Air entering a compressed air filter must be set spinning by this piece, so that water drops fly to the bowl's wall; it also joins the filter tube to the head without letting dirty air past. From the end of the head's ring boss as zero, the boss has a 22.4 mm recess 2.2 mm deep for a 20 × 1.5 O-ring, then a 20.2 mm socket up to 5.5 mm; the filter tube, 30 mm outside and 24 mm inside, ends 2.5 mm below zero, the bowl's bore beside it is at least 48.6 mm, and an M5 post with a 4.4 mm shank runs through the middle. A hand nut clamps the stack with up to 500 N, 2,000 l/min of free air passes at 6 bar and 5 to 50 °C with some oil, and 30,000 are made yearly.

Acetal stands oil and water, and moulding gives the fins at no extra cost. Twelve fins, 6 mm high and leaning at 45°, reach out to 48 mm diameter, just inside the bowl. In plan each takes 7.7 mm of the circumference, while their pitch at the 36 mm rim is 9.4 mm. They never overlap, so a straight-pull mould releases them.

The rim hangs 7 mm down outside the top of the filter tube, so incoming drops meet plastic first. A ring 2.5 mm deep and 23.7 mm across centres the tube's bore.

Above, a 20 mm spigot enters the socket. The recess leaves the 1.5 mm O-ring 1.2 mm, a squeeze of 20%. The spigot's 16.4 mm bore leaves about 196 mm² round the post for clean air. A 1 mm radius strengthens its root, with a 2 mm radius on the bore's edge opposite.

The model, in build123d:

```python
"""Deflector. Its fins spin the incoming air; they don't overlap in plan, so it leaves a straight-pull mould.

Heights run up from the rim's lower edge; the end of the head's ring boss lies at Z = 9.5.
"""

from math import cos, radians, tan
from build123d import *

PLAY = 0.3  # between moulded pieces
DRAFT = 0.6
LEAD_IN = 0.4
ELEMENT_BORE = 24
STACK_WALL, CENTRING_H, CENTRING_WALL = 2, 2.5, 1.3
DEFLECTOR_D, DEFLECTOR_H, DEFLECTOR_TOP = 36, 9.5, 2.5
SPIGOT_D, SPIGOT_BORE, SPIGOT_H, SPIGOT_ROOT_R, SPIGOT_MOUTH_R = 20, 16.4, 5, 1, 2
FINS, FIN_D, FIN_H, FIN_T, FIN_ANGLE = 12, 48, 6, 1.2, 45
STANDING = (Align.CENTER, Align.CENTER, Align.MIN)


def lean(length, angle=DRAFT):
    return length * tan(radians(angle))


def half_section(*corners):
    """An outline to revolve about Z; a corner is (r, z) or (r, z, fillet radius)."""
    with BuildSketch(Plane.XZ) as outline:
        Polygon(*[corner[:2] for corner in corners], align=None)
        for r, z, radius in (corner for corner in corners if len(corner) == 3):
            fillet(outline.vertices().sort_by_distance((r, z, 0))[0], radius)
    return outline.sketch


def centring_ring(z, way):
    """Section of the ring that stands up (1) or down (-1) from height z into the element's bore."""
    outer, end = (ELEMENT_BORE - PLAY) / 2, z + way * CENTRING_H
    inner, slope = outer - CENTRING_WALL, lean(CENTRING_H, 3)
    return half_section((inner, z), (outer, z), (outer - slope, end), (inner + slope, end))


FIN_RUN, FIN_LAND = lean(FIN_H, FIN_ANGLE), FIN_T / cos(radians(FIN_ANGLE))

rim_r, under, top = DEFLECTOR_D / 2, DEFLECTOR_H - DEFLECTOR_TOP, DEFLECTOR_H + SPIGOT_H
with BuildPart() as fin:
    with BuildSketch(Plane.YZ.offset(rim_r - STACK_WALL + PLAY)):
        Polygon((FIN_RUN, 0), (FIN_RUN + FIN_LAND, 0), (FIN_LAND, FIN_H), (0, FIN_H), align=(Align.CENTER, Align.MIN))
    extrude(amount=rim_r, dir=(1, 0, 0))
    Cone(FIN_D / 2, FIN_D / 2 - lean(FIN_H), FIN_H, align=STANDING, mode=Mode.INTERSECT)
with BuildPart() as deflector:
    revolve(half_section(
        (rim_r - STACK_WALL, 0), (rim_r, 0), (rim_r - lean(DEFLECTOR_H), DEFLECTOR_H, 2.5), (SPIGOT_D / 2, DEFLECTOR_H, SPIGOT_ROOT_R),
        (SPIGOT_D / 2 - lean(SPIGOT_H - 1), top - 1), (SPIGOT_D / 2 - LEAD_IN, top), (SPIGOT_BORE / 2, top),
        (SPIGOT_BORE / 2 + lean(top - under), under, SPIGOT_MOUTH_R), (rim_r - STACK_WALL - lean(under), under, 0.6)))
    revolve(centring_ring(under, -1))
    with PolarLocations(0, FINS):
        add(fin.part)

result = deflector.part
```
